- A lift mast hangs on two of these pivots, one on each rail's outer face. The rail's wall is 18.5 mm thick there, and a wear strip lies flat on its inner face.
- Each turns in a greased steel block on the chassis. The block's eye is 40 mm in bore and 25 mm wide, and begins 6 mm from the rail's face.
- Motion: only about 0.4° each way, when the mast is set plumb at assembly.
- Worst radial load: 45 kN on one pivot, with the truck's load reached out to its side.
- The blocks are slid on from outside after the pivots are fixed to the mast.
- 240 a year.

The pivot hardly moves, so strength at the rail decides. The middle of the eye is 18.5 mm from the rail's face, so 45 kN bends the pin with 830 N m. I turn it from S355 bar to 39.8 mm and weld it into the rail. At that face the stress in the bar is 134 MPa against a yield of at least 335.

A pin that only stood on the rail's face would have too weak a weld. The fillet around it would carry everything, and the 6 mm gap leaves room for a leg of 5 mm. Even with a 1 mm chamfer at the root that gives a throat of only 4.2 mm. Bending would put 159 MPa on it and shear 86, together 181, or 271 with a factor of 1.5 on the load; a fillet on S355 may take about 240.

So the pin has a shank 39.8 mm across and 12.5 mm long, set in a 40 mm hole through the rail's wall. I ask the rails' designer for this hole, one in each rail on the pivot's axis. Its last 6 mm are filled with weld from inside and ground flush for the wear strip; outside, a 5 mm fillet runs around the pin. Together the two welds have a section modulus of 11,900 mm³ against 1,250 N m at the middle of the wall: with shear and the same factor, about 170 MPa. Each load handed over at the side still pulls at the welds again, but with up to 112 MPa instead of 181.

The 0.2 mm of play in the eye lets the mast swing and leaves room for grease. Bearing pressure is 45,000 / (25 x 39.8) = 45 MPa, fine for a joint that is set once.

It stands 33 mm out of the rail: 6 of gap, 25 of eye and 2 to spare, so the eye bears over its full width. With the shank it is 45.5 mm long. A 2 mm chamfer at the free end leads the block on, and one of 1 mm at the shank's end gives the inner weld a start.

The model, in FreeCAD:

```python
"""Trunnion."""

import FreeCAD as App
import Part
from FreeCAD import Vector

CHEEK_Y = 320
CHEEK_T = 25
RAIL_Y = (239, 314)
RAIL_WEB = 18.5
TRUNNION_D = 40

r, length = TRUNNION_D / 2 - 0.1, CHEEK_Y + CHEEK_T - RAIL_Y[1] + 2
shank = RAIL_WEB - 6  # sits in the rail's wall; weld fills the rest of the hole

p = Part.makeCylinder(r, shank + length, Vector(0, 0, -shank))
p = p.makeChamfer(1, [e for e in p.Edges if abs(e.CenterOfMass.z + shank) < 0.01])
p = p.makeChamfer(2, [e for e in p.Edges if abs(e.CenterOfMass.z - length) < 0.01])

result = p
Part.show(result)
```
